The flat aluminium floor of a capacitor case is live, at up to 370 V, and stands just above an earthed chassis. This part insulates it. The case is 63.5 mm across with a 2 mm corner radius, so its flat is 59.5 mm across. A plastic sleeve is shrunk round the case afterwards and folds under the floor, leaving a central opening of 46 mm; its folded edge holds this part in place. Any path over surfaces from case to chassis must be at least 6.3 mm long. The can reaches 85 °C, and 18,000 are needed a year.

The weak place is the joint between the disc and the folded sleeve, where a surface path runs from the disc's edge to the 46 mm opening. It needs 6.3 mm, so the disc must be at least 46 + 2 x 6.3 = 58.6 mm across. I make it 60 mm, which gives 7 mm and covers the whole flat of the floor without climbing far onto the corner radius.

PET film insulates well and stands 85 °C. At 0.5 mm it is stiff enough to lie flat while the sleeve shrinks over it, and adds little height. A plain round without holes can be cut from film on a steel-rule die, and it fits either way up.

The model, in build123d:

```python
"""Base disc."""

from build123d import *

DISC_D = 60
DISC_T = 0.5
UP = (Align.CENTER, Align.CENTER, Align.MIN)

with BuildPart() as disc:
    Cylinder(DISC_D / 2, DISC_T, align=UP)

result = disc.part
```
